A padlock with a 6 mm shackle must keep a selector knob in any of its three places, outdoors. This part swings 45 degrees to lock it; a strong grip may then put 3 N m on the knob.

Origin is the latch's pivot on the cover's floor. A post 9 mm across stands there, 13.6 mm high, with an M6 button-head screw on top; a wave washer carries the part at 5.1 mm. The selector's axis lies at (21.5, 27). Its skirt has a radius of 23.5 mm, widening from 10 mm above the floor. Ribs on it reach 26.8 mm and leave a notch between arcs of 12.2 and 16.0 mm radius about the latch's pivot. A ledge on the cover, 4.2 mm high, begins about 8 mm from the pivot toward -y and spans x = -11 to 10 mm. When locked, the shackle, passed through the part, must stand beyond its +x end and strike it on the way back.

Yearly need is 3,000.

Turning the selector must not be able to open the lock. The hook is therefore an arc about the pivot, from 12.5 to 15.7 mm radius. The selector's ribs push on faces whose normals run through the pivot, so they cannot swing it. It has 0.3 mm of play on each side in the notch.

The hook is 4.7 mm high and ends at 9.8 mm, just under the knob's widening skirt. At 3 N m the ribs push with about 3 / 0.022 = 136 N. Some 2 mm from the root of the 3.2 x 4.7 mm hook, that bends it with 136 x 2 / 8 = 34 MPa. Glass-filled polyamide carries that, does not rust and moulds in one piece.

The hub turns on the post and is 8.5 mm high, level with the post's top, so the screw keeps the latch without clamping it. The body is 7 mm thick and has a slotted eye, 7.7 mm wide, at its far end. Its length lets the 6 mm shackle stand beyond the ledge when locked. A shallow recess in the top leaves a raised rim.

The part in CadQuery (millimetres):

```python
"""Lock latch, drawn unlocked; z = 0 is its underside, 5.1 above the cover's floor. Swung over, its hook stands in a notch of the selector and its eye beside the cover's ledge, where a 6 mm shackle bars the way back."""

from math import atan2, cos, degrees, hypot, radians, sin, tan
import cadquery as cq


def polar(radius, angle, about=(0, 0)):
    return (about[0] + radius * cos(radians(angle)), about[1] + radius * sin(radians(angle)))


SELECTOR_AT = (36, -34)
LATCH_AT = (14.5, -61)
POST_D = 9
LATCH_LIFT = 4.5
LATCH_HEIGHT = 8.5
KNOB_RIM = 13
LATCH_HUB, LATCH_THICK, LATCH_EYE, LATCH_EYE_D, LATCH_SWING = 7.2, 7, (14, 18.5), 7.5, 45
HOOK = (12.5, 15.7)


def turned(*points):
    """A solid of revolution about z from its outline (r, z), closed along the axis."""
    outline = [(0, points[0][1]), *points, (0, points[-1][1])]
    return cq.Workplane("XZ").polyline(outline).close().revolve(360, (0, 0, 0), (0, 1, 0))


def boss(radius, root, top, draft):
    """A drafted round boss with that radius at its top."""
    return turned((radius + abs(top - root) * draft, root), (radius, top))


SELECTOR_SKIRT = 23.5
KNOB_PARTING = KNOB_RIM - 2


def latch_outline(inset, z):
    """A drop from the hub to the eye, along -y."""
    hub, waist, tip = LATCH_HUB - 0.3 - inset, LATCH_HUB + 1 - inset, LATCH_EYE_D / 2 + 3.2 - inset
    shoulder, cheek = polar(hub, 15), polar(tip, -15, (0, -LATCH_EYE[1]))
    return (
        cq.Workplane(origin=(0, 0, z))
        .moveTo(*shoulder)
        .threePointArc((0, hub), (-shoulder[0], shoulder[1]))
        .threePointArc((-waist, -LATCH_EYE[1] / 2), (-cheek[0], cheek[1]))
        .threePointArc((0, -LATCH_EYE[1] - tip), cheek)
        .threePointArc((waist, -LATCH_EYE[1] / 2), shoulder)
        .close()
    )


latch_eye = (
    cq.Workplane(origin=(0, -sum(LATCH_EYE) / 2, 0))
    .slot2D(LATCH_EYE[1] - LATCH_EYE[0] + LATCH_EYE_D + 0.2, LATCH_EYE_D + 0.2, 90)
    .extrude(LATCH_THICK, taper=1)
)

dx, dy = SELECTOR_AT[0] - LATCH_AT[0], SELECTOR_AT[1] - LATCH_AT[1]
selector = polar(hypot(dx, dy), degrees(atan2(dy, dx)) - LATCH_SWING)

# the hook, on a web that clears the ribs
roots = [polar(radius, -42) for radius in HOOK]
hook = (
    cq.Sketch()
    .circle(HOOK[1])
    .circle(HOOK[0], mode="s")
    .polygon([(0, 0), polar(30, -55), (30, 0), (0, 0)], mode="i")
    .polygon([roots[0], (5, -8), (5, -LATCH_EYE[1] - 3), roots[1], roots[0]])
    .clean()
    .vertices(
        cq.selectors.NearestToPointSelector((*roots[0], 0))
        + cq.selectors.NearestToPointSelector((*roots[1], 0))
    )
    .fillet(0.8)
    .reset()
    .push([selector])
    .circle(SELECTOR_SKIRT + 0.7, mode="s")
    .reset()
)

recess = cq.Solid.makeLoft(
    [
        latch_outline(1.6 + tan(radians(10)), LATCH_THICK - 1).val(),
        latch_outline(1.6, LATCH_THICK).val(),
    ]
)
hub = turned((LATCH_HUB, 0), (LATCH_HUB - 0.2, LATCH_HEIGHT)).edges(">Z").fillet(0.8)

latch = (
    cq.Workplane()
    .placeSketch(hook)
    .extrude(KNOB_PARTING - LATCH_LIFT - 1.8, taper=1)
    .union(latch_outline(0, 0).extrude(LATCH_THICK, taper=1.2))
    .cut(cq.Workplane(obj=recess))
    .union(hub)
    .cut(boss(POST_D / 2 + 0.1, 0, LATCH_HEIGHT, 0.01))
    .cut(latch_eye)
)

result = latch
```
